- Holds a small servo motor in the arm of a router head and lets its belt be tightened.
- Datum: the motor's axis; +x points away from the driven pulley.
- Motor: 60 mm square flange, 50 mm pilot, four 5.5 mm holes on a 70 mm circle, mass 1.6 kg. The flange hangs below this part, in an opening from x = -34 to 34 and y = -32 to 49, and its screws come from below.
- The arm's floor round the opening has M6 threads at (-62, 0), (-62, 70) and (0, 70).
- Walls rise about 42 mm away toward -y and 48 mm away toward +x, level with the axis. They stand 4.5 degrees askew to x and y: the first is about 39 mm away at x = 36, the second about 42 mm at y = 80.
- Belt pull: 2 N m at peak on a pulley of 17.5 mm radius.
- Closed in from dust. One per head, 25 heads a year.

The pull is only 2 / 0.0175 = 114 N, so a flat plate of 4.76 mm steel is ample. That is also just enough for the motor's M5 threads, about six turns, so no nuts are needed where no spanner would reach.

It measures 112 x 118 mm. The walls leave no room for screws on two sides, so the plate reaches out on the other two and is held at three points round the motor.

Those three holes are slots along x, 11 x 6.6 mm, which let the motor move 2.5 mm either way along the line of the belt. The flange has 4 mm of play in the opening, so it doesn't touch first.

The pilot's hole is 50.3 mm. A laser cuts that well enough, because the belt's tension sets the motor's place anyway. The plate is zinc-plated.

CAD program (build123d, mm):

```python
"""B motor plate."""

import math
from build123d import *

PLATE_5 = 4.76
CLEAR = {3: 3.2, 4: 4.5, 5: 5.5, 6: 6.6, 8: 9, 10: 11, 12: 13.5}
SERVO_60 = (60, 7, 116, 50, 70, 5, 14, 30, 5)


def polar(radius, angle):
    return radius * math.cos(math.radians(angle)), radius * math.sin(math.radians(angle))


def ring(pcd, count, start=0):
    return [polar(pcd / 2, start + k * 360 / count) for k in range(count)]


def pierce(d, spots):
    with Locations(*spots):
        Circle(d / 2, mode=Mode.SUBTRACT)


def span(x0, x1, y0, y1, radius=0, mode=Mode.ADD):
    with Locations(((x0 + x1) / 2, (y0 + y1) / 2)):
        if radius:
            RectangleRounded(abs(x1 - x0), abs(y1 - y0), radius, mode=mode)
        else:
            Rectangle(abs(x1 - x0), abs(y1 - y0), mode=mode)


B_PLATE_SLOTS = ((-62, 0), (-62, 70), (0, 70))

with BuildPart() as plate:
    with BuildSketch():
        span(-76, 36, -36, 82, 8)
        pierce(SERVO_60[3] + 0.3, [(0, 0)])
        pierce(5, ring(SERVO_60[4], 4, 45))
        with Locations(*B_PLATE_SLOTS):
            SlotOverall(11, CLEAR[6], mode=Mode.SUBTRACT)
    extrude(amount=PLATE_5)

result = plate.part
```
